A gas spring helps a robot's shoulder carry its arm. At each end its eye swings on one of these parts, held in a forked iron casting.
- Datum: the casting's outer face, machined, and at least 93 mm across, with four M6 threads, 14 mm deep, evenly spaced on a 68 mm circle. All positions are depths from it.
- Near wall: a 52 mm bore, 30 mm deep in one casting and 37 in the other.
- Spring eye: 77 to 113 mm, with a sealed needle bearing for a 40 mm journal and no inner ring.
- Far wall: a 40 mm bore from 115 to at least 165 mm.
- The eye must not drift toward the near wall.
- Load: 15 kN across the axis, always pushing, while the eye rocks through part of a turn.
- Fitted, and greased in service, from the outer face only.
- Dusty hall. One design for both ends, 400 a year.

Needles run straight on this pin, so its journal is a raceway. I turn it from 16MnCr5, then case-harden and grind the journal, which keeps a tough core under a hard skin.

A 52 mm collar fills the near bore and runs on to 77 mm, where its shoulder stops the eye. From there a 40 mm journal passes through the eye and ends at 160 mm, 45 mm deep in the far wall. Both fits have 0.03 mm of play.

Supported at 30 and 115 mm and loaded at 95, the pin sees 15,000 x 65 x 20 / 85 = 229 N m, or 37 MPa in the full journal. Even three times that at the edge of a grease hole is low.

An 84 x 8 mm flange takes four M6 screws on a 68 mm circle, and stops the pin from turning or walking. A grease nipple screws into its middle. From there an 8.5 mm drilling leads to a 4 mm cross hole at 93 mm, under the needles.

That hole breaks the raceway, so it must stay off the loaded side, which faces the spring. The pin fits at any quarter turn and nothing else outside shows where the hole points, so the flange's outer face has a 3 mm drill point near its rim, in line with the hole. The pin is fitted with that mark away from the spring while the arm stands upright.

The model, in CadQuery:

```python
"""Balancer pin. Drilled to lead grease from a nipple in its flange to the eye's needle bearing.

z runs into the casting, whose outer face is z = -60: a depth in the brief is z + 60.
"""

import cadquery as cq

LEAD = 1
PLAY = 0.03
PITCH = {3: 0.5, 4: 0.7, 5: 0.8, 6: 1, 8: 1.25, 10: 1.5, 12: 1.75, 16: 2, 20: 2.5}
CLEAR = {3: 3.4, 4: 4.5, 5: 5.5, 6: 6.6, 8: 9, 10: 11, 12: 13.5, 16: 17.5, 20: 22}
PORT_THREAD = 12
LINK_BORE, LINK_WIDTH, LINK_COLLAR = 40, 19, 52
BOSS_L = 60
EYE_GAP = 5
SEAT_DEPTH = 31
COLLAR_END = EYE_GAP + SEAT_DEPTH - LINK_WIDTH
BALANCER_PIN = 100
PIN_FLANGE_D, PIN_FLANGE_T, PIN_HOLES_D, PIN_SCREW = 84, 8, 68, 6
BALANCER_Z = 185
PIN_FACE = 280


def revolved(profile):
    """A piece's body from its half section (radius, z)."""
    return cq.Workplane("XZ").polyline(profile).close().revolve(360, (0, 0), (0, 1))


def drilled(at, diameter, depth):
    r = diameter / 2
    return revolved([(0, 0), (r, 0), (r, depth), (0, depth + 0.6 * r)]).translate(at)


def pin_outside(length):
    """From the journal's end back to the flange."""
    journal, collar, flange = (LINK_BORE - PLAY) / 2, (LINK_COLLAR - PLAY) / 2, PIN_FLANGE_D / 2
    return [(journal - LEAD, length), (journal, length - LEAD), (journal, COLLAR_END), (collar - 0.7, COLLAR_END), (collar, COLLAR_END - 2), (collar, -BOSS_L),
            (flange, -BOSS_L), (flange, -BOSS_L - PIN_FLANGE_T + LEAD), (flange - LEAD, -BOSS_L - PIN_FLANGE_T)]


GREASE_WAY_Z, GREASE_HOLE = PIN_FACE - BOSS_L - BALANCER_Z - 2, 4
MARK_R, MARK_D, MARK_DEPTH = 36, 3, 1  # a drill point in the flange's outer face, on the side to which the grease hole points

back = (0, 0, -BOSS_L - PIN_FLANGE_T)

screw_holes = (
    cq.Workplane("XY", origin=back)
    .polarArray(PIN_HOLES_D / 2, 45, 360, 4)
    .circle(CLEAR[PIN_SCREW] / 2)
    .extrude(PIN_FLANGE_T)
)
port = cq.Workplane("XY", origin=back).circle(10 / 2).extrude(PORT_THREAD)
grease_hole = cq.Workplane("XZ", origin=(0, 0, GREASE_WAY_Z)).circle(GREASE_HOLE / 2).extrude(-LINK_BORE)

result = (
    revolved([(0, BALANCER_PIN), *pin_outside(BALANCER_PIN), (0, back[2])])
    .cut(screw_holes)
    .cut(port)
    .cut(drilled(back, 10 - PITCH[10], GREASE_WAY_Z - back[2]))
    .cut(grease_hole)
    .cut(drilled((0, MARK_R, back[2]), MARK_D, MARK_DEPTH))
)
```
